We need the upper bearing of a cabinet door that turns on vertical pins. Measure from the door's top front left corner: x right, y back, z up.

The part carries two 6 mm pins that point down into the door, the pivot at x 10, y 13 and the stop pin at x 20, y 13. It is fixed to the cabinet frame, whose front face is at y 33 and has M3 threads at x 46 and 80, z -12. The door's top lid ends at y 28, and its front left corner is bevelled by 10 mm. Nothing may show outside the door's outline. Above the door there are 4.5 mm of free height.

Someone leaning on the open door puts 12 N m on the pair of pins. The door's height play must be adjustable at assembly. The air holds some acid vapour. 800 a year.

The pins sit 20 mm in front of the frame, so the part is an angle: a tongue over the door and a leg down the frame.

12 N m on pins 10 mm apart is 1,200 N on each. I use 3 mm stainless 304, which gives the pins a seat 3 mm long, lets them be welded in and needs no paint. The tongue runs 0.5 mm above the door and ends at 3.5 mm, which leaves 1 mm for the heads of the pins. Its front left corner is rounded to stay behind the door's bevel.

The leg is 50 mm wide and lies at y 30 to 33, clear of the lid. Its screws are 34 mm apart, so the same moment pulls one with 12,000 / 34 = 350 N, which an M3 bears. Their holes are upright slots with 1 mm of travel each way; they set the door's play.

The outline is laser-cut with one bend. The pin holes are reamed to 6 mm, because a laser-cut hole is too rough to locate a pin.

CAD program (build123d, mm):

```python
"""Lintel plate. The upper pins' plate; z = 0 is the door's top. Its slots set the door's play."""

from collections import namedtuple
from build123d import *

Row = namedtuple("Row", "points way")  # a row of screws: where the heads bear, and the way they are driven
RIGHT = (1, 0, 0)
BACK = (0, 1, 0)
UP = (0, 0, 1)
CLEAR_M3 = 3.4


def spot(place, x=0, y=0, z=0):
    """A point of a placed piece."""
    return (place * Pos(x, y, z)).position


PLATE = 3
FRAME_Y = 33
PIVOT = (10, 13)
PIVOT_D = 6
DOOR_STOP_R = 10
DOOR_STOP = (PIVOT[0] + DOOR_STOP_R, PIVOT[1])
HINGE_SCREW_X, HINGE_PLAY = (46, 80), 0.5
ACROSS = {"x": (Plane.YZ, RIGHT), "y": (Plane.XZ, BACK), "z": (Plane.XY, UP)}
CUT = Mode.SUBTRACT


def prism(axis, sketch, start, end, mode=Mode.ADD, at=Pos()):
    """Extrudes a sketch along an axis; the sketch has the other two coordinates in their order."""
    plane, way = ACROSS[axis]
    faces = at * Pos(Vector(way) * start) * plane.location * sketch
    extrude(faces.faces(), amount=end - start, dir=spot(at, *way) - spot(at), mode=mode)


def outline(corners):
    """A sketch through corners (u, v), or (u, v, radius) where one is rounded."""
    with BuildSketch(mode=Mode.PRIVATE) as sketch:
        Polygon(*[c[:2] for c in corners], align=None)
        for u, v, radius in (c for c in corners if len(c) == 3):
            fillet(sketch.vertices().sort_by_distance((u, v, 0))[0], radius)
    return sketch.sketch


def pads(centres, width, height, radius=0):
    """A sketch of rectangles; a radius of half the narrow side makes them slots."""
    with BuildSketch(mode=Mode.PRIVATE) as sketch:
        with Locations(*centres):
            if 2 * radius >= min(width, height):
                SlotOverall(max(width, height), min(width, height), rotation=90 * (height > width))
            elif radius:
                RectangleRounded(width, height, radius)
            else:
                Rectangle(width, height)
    return sketch.sketch


def discs(centres, d):
    with BuildSketch(mode=Mode.PRIVATE) as sketch:
        with Locations(*centres):
            Circle(d / 2)
    return sketch.sketch


def post(d, z0, z1, centres=((0, 0),), mode=Mode.ADD):
    prism("z", discs(centres, d), z0, z1, mode)


def fold(axis, line, t, start, end, at=Pos()):
    """Sheet of thickness t along a line, on the inner side of its first bend. All bends have an inner radius of t."""
    points = [Vector(p) for p in line]
    ways = [(b - a).normalized() for a, b in zip(points, points[1:])]
    turns = [1 if a.cross(b).Z > 0 else -1 for a, b in zip(ways, ways[1:])]
    sides = [Vector(-w.Y, w.X) * turns[0] for w in ways]
    near, far = [line[0]], [points[0] + sides[0] * t]
    far = [(far[0].X, far[0].Y)]
    for point, a, b, turn in zip(points[1:], sides, sides[1:], turns):
        other = point + (a + b) * (t / (1 + a.dot(b)))
        near.append((point.X, point.Y, 2 * t if turn == turns[0] else t))
        far.append((other.X, other.Y, t if turn == turns[0] else 2 * t))
    last = points[-1] + sides[-1] * t
    prism(axis, outline([*near, line[-1], (last.X, last.Y), *far[::-1]]), start, end, at=at)


def lintel_screws(door_top):
    return Row([(x, FRAME_Y - PLATE, door_top - 12) for x in HINGE_SCREW_X], BACK)


top = HINGE_PLAY + PLATE
with BuildPart() as plate:
    fold("x", [(FRAME_Y, -19), (FRAME_Y, top), (20, top)], PLATE, 38, 88)
    prism("z", outline([(3, 6, 4), (70, 6, 4), (88, 20), (88, 26), (20, 26), (3, 20, 4)]), HINGE_PLAY, top)
    prism("y", pads([(x, z) for x, _, z in lintel_screws(0).points], CLEAR_M3, CLEAR_M3 + 2, CLEAR_M3), FRAME_Y - PLATE, FRAME_Y, CUT)
    post(PIVOT_D, 0, top, [PIVOT, DOOR_STOP], CUT)

result = plate.part
```
